We need the back half of a model robot's chest. It comes off for service, so nothing electrical may be fixed to it.

Datum: the seam plane with the front half, the middle plane, and the chest's bottom edge. The front half is 62 mm wide at the top and 55 mm high, with shoulder blocks 73 mm across. On the robot's right, from 14 to 24 mm out, its lower edge is 8 mm higher.
- Joints to the front half: 27.3 mm to each side at 20.3 up, and 27.7 mm at 51.3 up.
- Shoulder pegs, held between the halves: axis in the seam, 46.3 up, 8.4 mm through the block's end and 5.6 mm through the chest's side. Inside the block each has a flange, 9.8 mm across and 32.6 to 34.8 from the middle, and a 2 mm friction ring between it and the chest's side.
- Neck: 31 × 13.6 mm, through the top.
- Waist bracket: two faces 11.0 behind the seam, 8.3 to each side, 2.6 up. They are on lugs that rise through the chest's bottom and reach 10.5 to each side.
- Waist gear motor: 10 mm wide and 12 mm deep, through the chest's bottom, centred on the seam and 18.5 to the robot's left.
- Board plugs and leads reach 20 behind the seam.
- Switch lever: 4 × 3 mm, 4 mm sideways travel, centred 10.5 to the robot's right and 39.9 up, tip 24.8 behind the seam.
- A cable bundle rises 16 to 23 to the right, within 14 of the seam.

Each peg carries a 60 g arm. 5,000 a year.

A thin shell with outside surfaces on show suits moulded ABS, with 1.6 mm walls and rounded inside corners. I part the mould at the seam. The openings for pegs and neck are then half-holes open at that edge, and need no slides.

The back is 23 mm deep at its fullest, which leaves room over the 20 mm of plugs and leads. The switch lever then stands out about 2.4 mm through an 8.7 × 3.7 mm slot, enough for a fingernail. The slot allows at least 0.35 mm all round the lever and its travel.

Four posts reach the seam and take tapping screws from the front. Each ends in a 3.5 mm spigot, 1.2 mm high; two of these locate the halves. Solid behind their 5.8 mm pilot holes, the two lower posts would be 4.5 mm thick on a 1.6 mm wall for 16 mm of their length, and would leave sink marks on the back. So each has a round well from the back, 2.9 mm across and narrowing to 2.6 mm where it stops, 6 mm behind the seam. That leaves the posts about 0.8 mm of wall, and the back two holes that look like screw holes. Longer pilot holes wouldn't do: their core pins, 1.6 mm thick and 22 mm long, would bend. Two short lugs bridge from the lower wall to the waist bracket's faces, so its screws don't bend the wall.

A notch 7 mm wide and 14 mm deep, open at the seam, passes the cable bundle. The shell can be lifted away with every lead still plugged in.

The model, in build123d:

```python
"""Rear shell. Only a cover: no lead ends on it.

X is to the robot's left from the middle plane, and Y is up, with the chest's bottom edge at Y = 203.7.
The seam is at Z = 0. The shell is drawn toward +Z, and mirrored at the end so that it lies behind the seam, toward -Z.
"""

from build123d import *

WALL = 1.6
DRAFT = 1.0
FINE_DRAFT = 0.6  # posts, seats and bores
CORNER_R = WALL / 2  # inside corners
PILOT_D = 1.6  # for a 2 mm tapping screw
CLEAR_D = 2.2
BOSS_D = 4.4
SPIGOT = (3.5, 1.2)  # round a screw, it locates one moulding on the next: diameter and height
PILOT_DEPTH = 5.8
MODULE = 0.5
WAIST_PLAN = ((-6.5, -11.3), (15, -11.3, 2), (26, -5, 2), (26, 5, 2), (19, 11.3, 2), (-6.5, 11.3))
WAIST_SCREW = (8.3, 206.3)
WAIST_LUG_D = 4.6
WAIST_LUG_H = 0.4
WAIST_COLLAR_D = 6.2
SECTOR_TEETH = 60  # the waist's gear, counted as a whole wheel; with its pinion it sets where the gear motor stands
WAIST_PINION_TEETH = 14
CHEST_TOP = 259
CHEST_HALF = 31
CHEST_BOTTOM = 203.7
CHEST_OUTLINE = ((-CHEST_HALF, CHEST_TOP), (-30.5, 217), (-24, 211.7), (-14, 211.7), (-14, CHEST_BOTTOM), (28.5, CHEST_BOTTOM), (28.5, 214.5), (30.5, 217), (CHEST_HALF, CHEST_TOP))
CHEST_REAR = ((CHEST_TOP, 8.5), (248.5, 21.5), (240, 23), (215.5, 22), (209.5, 14.5), (CHEST_BOTTOM, 14.5))
CHEST_FACET = (20.4, 214)
BACK_FACET = (19, (0.5, 1.2, 1))  # where the corners of the back begin to fall, and their normal
CHEST_NOTCH = (-23, -16, 14)  # for the harness: from, to, and depth in the rear shell
WAIST_WINDOW = (11.2, 11.4)
BLOCK = (36.5, 13.6, 6.7)  # shoulder block: reach, height, half depth
PEG_Z = 250
PEG_D = 8.4
PEG_TAIL_D = 5.6
LOWER_BOSS = (27.3, 224, 21)
POST_WELL = (2.6, 6)  # from the back into each lower post: diameter at its floor, and the floor's distance from the seam
TOP_SCREW = (27.7, 255)
BOARD_Z = 235
SWITCH_AT = (10.5, 8.6)  # on the board
NECK = (15.5, 6.8)
MICRO_W = 12
MICRO_H = 10
SLIDE_LEVER_X = 4  # lever size along the travel
SLIDE_LEVER_Y = 3  # lever size across
SLIDE_TRAVEL = 4  # travel from one position to the next
SIDES = (1, -1)
WAIST_MOTOR_X = MODULE * (SECTOR_TEETH + WAIST_PINION_TEETH) / 2
SIDE_VIEW = Plane.YZ


def outline(*corners):
    """A polygon; a third number rounds that corner."""
    with BuildSketch() as shape:
        Polygon(*[tuple(c)[:2] for c in corners], align=None)
        for x, y, radius in [c for c in map(tuple, corners) if len(c) > 2 and c[2]]:
            fillet(shape.vertices().sort_by_distance((x, y, 0))[0], radius)
    return shape.sketch


def block(x0, x1, y0, y1, radius=0):
    return outline((x0, y0, radius), (x1, y0, radius), (x1, y1, radius), (x0, y1, radius))


def discs(d, *places):
    with BuildSketch() as shape:
        with Locations(*(places or [(0, 0)])):
            Circle(d / 2)
    return shape.sketch


def inset(sketch, wall):
    with BuildSketch() as shape:
        add(sketch)
        offset(amount=-wall, kind=Kind.INTERSECTION)
    return shape.sketch


def extruded(sketch, start, end, taper=DRAFT, mode=Mode.ADD, on=Plane.XY):
    """Extrudes from start to end along the normal of that plane, narrowing by the taper."""
    solids = extrude(Pos(0, 0, start) * sketch, end - start, dir=(0, 0, 1), clean=False, mode=Mode.PRIVATE).solids()
    if taper:
        neutral = Plane((0, 0, start), z_dir=(0, 0, end - start))
        solids = [s.draft([f for f in s.faces() if f.bounding_box().size.Z > 1e-4], neutral, taper) for s in solids]
    add([on * s for s in solids], mode=mode)


def pocket(sketch, mouth, floor, taper=DRAFT, on=Plane.XY):
    extruded(sketch, mouth, floor, taper, Mode.SUBTRACT, on)


def posts(d, root, tip, *places):
    """Round bosses, d across at the tip."""
    extruded(discs(d, *places), tip, root, -FINE_DRAFT)


def holes(d, start, end, *places, on=Plane.XY):
    pocket(discs(d, *places), start, end, 0, on)


def cored(d, mouth, floor, *places, on=Plane.XY):
    """Holes with draft, d across at their narrow end."""
    pocket(discs(d, *places), floor, mouth, -FINE_DRAFT, on)


def spigots(face, way, *places):
    """On the boss that a screw goes into; way is 1 or -1."""
    extruded(discs(SPIGOT[0], *places), face, face + way * SPIGOT[1], 0)


def other_hand(part, about=Plane.XY):
    with BuildPart() as twin:
        add(part)
        mirror(about=about, mode=Mode.REPLACE)
    return twin.part


def pair(x, z):
    return [(side * x, z) for side in SIDES]


def chest_side(profile):
    return outline((CHEST_TOP + 4, -5), (CHEST_TOP + 4, profile[0][1] - 4), *[(z + 0.2 * (k == 0), deep) for k, (z, deep) in enumerate(profile[:-1])], (CHEST_BOTTOM - 4, profile[-1][1]), (CHEST_BOTTOM - 4, -5))


def chest_body(profile, wall=0.0):
    """One half of the chest, or with a wall the room in it."""
    side, front, (facet_x, facet_z), deep = chest_side(profile), outline(*CHEST_OUTLINE), CHEST_FACET, profile[-1][1]
    with BuildPart() as facet:
        extruded(block(10, 40, 195, 230), 0, 25, 0)
        for way in (Vector(1, 0, 1.05).normalized(), Vector(0, -1, 0.3).normalized()):
            split(bisect_by=Plane(Vector(facet_x, facet_z, deep) - way * wall, z_dir=way), keep=Keep.TOP)
    with BuildPart() as body:
        extruded(inset(front, wall) if wall else front, 0, 24)
        extruded(inset(side, wall) if wall else side, -40, 40, 0, Mode.INTERSECT, SIDE_VIEW)
        add(facet.part, mode=Mode.SUBTRACT)
        if profile is CHEST_REAR:
            start, (outward, up, back) = BACK_FACET
            for hand in SIDES:
                way = Vector(hand * outward, up, back).normalized()
                split(bisect_by=Plane(Vector(hand * start, *profile[0]) - way * wall, z_dir=way), keep=Keep.BOTTOM)
    return body.part


def chest_room(profile):
    """With a fillet in every inside corner."""
    with BuildPart() as room:
        add(chest_body(profile, WALL + CORNER_R))
        offset(amount=CORNER_R)
    return room.part


def chest_shell(profile, posts_inside):
    """What both shells have: shoulder blocks, the pegs' seats, and the openings for neck and waist."""
    reach, height, deep = BLOCK
    add(chest_body(profile))
    extruded(block(-reach, reach, PEG_Z - height / 2, PEG_Z + height / 2, 0.8), 0, deep)
    add(chest_room(profile), mode=Mode.SUBTRACT)
    for side in SIDES:
        pocket(block(side * CHEST_HALF, side * (reach - WALL), PEG_Z - height / 2 + WALL, PEG_Z + height / 2 - WALL), 0, deep - WALL)
    add(posts_inside)
    for side in SIDES:
        holes(PEG_D + 0.2, side * (reach - 2), side * (reach + 1), (PEG_Z, 0), on=SIDE_VIEW)
        holes(PEG_TAIL_D + 0.2, side * (CHEST_HALF - 2), side * (CHEST_HALF + 1), (PEG_Z, 0), on=SIDE_VIEW)
    pocket(block(-NECK[0] - 0.25, NECK[0] + 0.25, CHEST_TOP - 3, CHEST_TOP + 1), 0, NECK[1] + 0.1)
    pocket(block(-WAIST_WINDOW[0], WAIST_WINDOW[0], CHEST_BOTTOM - 1, CHEST_BOTTOM + 3), 0, WAIST_WINDOW[1])
    pocket(block(10, WAIST_MOTOR_X + MICRO_H / 2 + 0.4, CHEST_BOTTOM - 1, CHEST_BOTTOM + 3), 0, MICRO_W / 2 + 0.3)


def waist_lugs(face):
    seat = -WAIST_PLAN[0][1] - 0.3
    extruded(discs(WAIST_LUG_D, *pair(*WAIST_SCREW)), face - 1, seat, 0)
    extruded(discs(WAIST_COLLAR_D, *pair(*WAIST_SCREW)) & block(-20, 20, CHEST_BOTTOM + 0.3, CHEST_TOP), face - 1, face + WAIST_LUG_H, 0)
    holes(CLEAR_D, seat, face + 1, *pair(*WAIST_SCREW))


screws, slot, wide = pair(*LOWER_BOSS[:2]) + pair(*TOP_SCREW), (SLIDE_TRAVEL + SLIDE_LEVER_X + 1) / 2, (SLIDE_LEVER_Y + 1) / 2
with BuildPart() as inside:
    posts(BOSS_D - 0.3, 23, 0, *screws)
    add(chest_body(CHEST_REAR, WALL / 2), mode=Mode.INTERSECT)
with BuildPart() as shell:
    chest_shell(CHEST_REAR, inside.part)
    waist_lugs(CHEST_REAR[-1][1])
    spigots(0, -1, *screws)
    cored(PILOT_D, -SPIGOT[1], PILOT_DEPTH - SPIGOT[1], *screws)
    cored(POST_WELL[0], 24, POST_WELL[1], *screws[:2])  # against sinks in the back
    pocket(block(*CHEST_NOTCH[:2], CHEST_BOTTOM, CHEST_OUTLINE[2][1] + 3), 0, CHEST_NOTCH[2])  # way for the harness
    pocket(Pos(-SWITCH_AT[0], BOARD_Z + SWITCH_AT[1]) * block(-slot, slot, -wide, wide, 0.5), 15, 24, 0)

result = other_hand(shell.part)
```
